The dust tank of a robot vacuum needs a one-way door at its inlet. Air must push it open, and it must keep the dirt in when the tank is carried.

- The window is 42 mm wide and 14 mm high, in a plastic wall 1.8 mm thick that stands nearly upright.
- The wall has two 2.2 mm holes, 24 mm apart, 9.25 mm above the window's middle. On the outside each opens into a recess 3.4 mm wide and 0.86 mm deep.
- The door lies inside the tank. Outside, a rubber lip slides over the wall, so nothing may stand proud there.
- It opens by up to 60° under a light draught.
- It lives among fluff and grit and is rinsed with water.
- 60,000 a year, fitted by hand without glue.

One piece of silicone can be door, hinge and fixing, so no pin is left to clog with fluff. It is pressed in a mould, and the soft barbs strip out of it.

The door is a 1 mm plate that laps the window by 1.3 mm at the sides and below. It hangs from a strip above the window. The hinge is moulded flat and springs it shut; its own weight helps only a little. Along the window's upper edge a groove 1.4 mm wide thins the plate to 0.5 mm. Bending stiffness goes with the cube of thickness, so the hinge is eight times softer than the plate, and the door swings while staying flat.

Two pegs on the strip pass through the wall's holes. Their barbs are 2.9 mm across and snap into the recesses. A peg is 1.7 mm long in all, so it ends just below the outer face and the lip slides past.

The part in build123d (millimetres):

```python
"""Inlet flap. Air drawn into the tank opens it, and it keeps the dirt in.

The origin is the middle of the window, on the wall's inner face; -y points up and +z into the tank.
"""

from build123d import *

DRAFT = 1.0
SIDES = (1, -1)
TANK_WALL = 1.8
INLET_FLAP = (42, 14, 1, 4.5, 60)
FLAP_LAP, FLAP_PEG_X, FLAP_PEG_D, FLAP_HINGE, BARB_H = 1.3, 12, 2.2, 0.5, 0.7


def both(points):
    """The points and their mirror images across the middle of the product."""
    return [(s * x, y) for s in SIDES for x, y in points]


def rect(x0, x1, y0, y1, r=0):
    with BuildSketch() as sketch:
        with Locations(((x0 + x1) / 2, (y0 + y1) / 2)):
            Rectangle(abs(x1 - x0), abs(y1 - y0))
        if r:
            fillet(sketch.vertices(), r)
    return sketch.sketch


def tile(w, h, r=0, at=(0, 0)):
    return rect(at[0] - w / 2, at[0] + w / 2, at[1] - h / 2, at[1] + h / 2, r)


def polygon(*corners):
    """Corners are (x, y), or (x, y, radius) where they are rounded."""
    with BuildSketch() as sketch:
        Polygon(*[c[:2] for c in corners], align=None)
        for x, y, r in (c for c in corners if len(c) == 3):
            fillet(sketch.vertices().sort_by_distance((x, y, 0))[0], r)
    return sketch.sketch


def prism(outline, start, end, draft=DRAFT, along="z"):
    """The outline extruded from start to end, narrowing by the draft. Along x it is drawn in (y, z), along y in (x, z)."""
    plane, way = {"x": (Plane.YZ, 1), "y": (Plane.XZ, -1), "z": (Plane.XY, 1)}[along]
    solids = []
    for face in (f for part in (outline if isinstance(outline, list) else [outline]) for f in part.faces()):
        rise = way * (end - start)
        solid = Solid.extrude(face, (0, 0, rise))
        if draft:
            solid = solid.draft(solid.faces().sort_by(Axis.Z)[1:-1], Plane.XY, draft if rise > 0 else -draft)
        solids.append(plane.offset(way * start) * solid)
    return solids[0] if len(solids) == 1 else Compound(solids)


def pad(outline, start, end, draft=DRAFT, along="z"):
    add(prism(outline, start, end, draft, along))


def pocket(outline, start, end, draft=DRAFT, along="z"):
    add(prism(outline, start, end, draft, along), mode=Mode.SUBTRACT)


def spun(*corners, arc=360):
    """A section (radius, z) revolved about z."""
    return Solid.revolve(Plane.XZ * polygon(*corners).faces()[0], arc, Axis.Z)


def flap_outline(flap, grow=0):
    """From the middle of its window; the strip that holds it lies toward -y."""
    w, h, _, strip, _ = flap
    return rect(-w / 2 - FLAP_LAP - grow, w / 2 + FLAP_LAP + grow, -h / 2 - strip - grow, h / 2 + FLAP_LAP + grow, 1 + grow)


def flap_pegs(flap, z=0, way=1):
    return both([(FLAP_PEG_X, z - way * (flap[1] / 2 + flap[3] - 2.25))])


sizes = INLET_FLAP
grip = TANK_WALL - BARB_H - 0.1

(w, h, t, *_), r = sizes, FLAP_PEG_D / 2
with BuildPart() as flap:
    pad(flap_outline(sizes), 0, t, 0)
    pocket(tile(2 * w, 1.4 * t, 0, (0, 0.6 - h / 2)), FLAP_HINGE, t, 0)
    add([Pos(p) * spun((0, 0), (r, 0), (r, -grip), (r + 0.35, -grip), (r - 0.3, -grip - BARB_H), (0, -grip - BARB_H)) for p in flap_pegs(sizes)])

result = flap.part
```
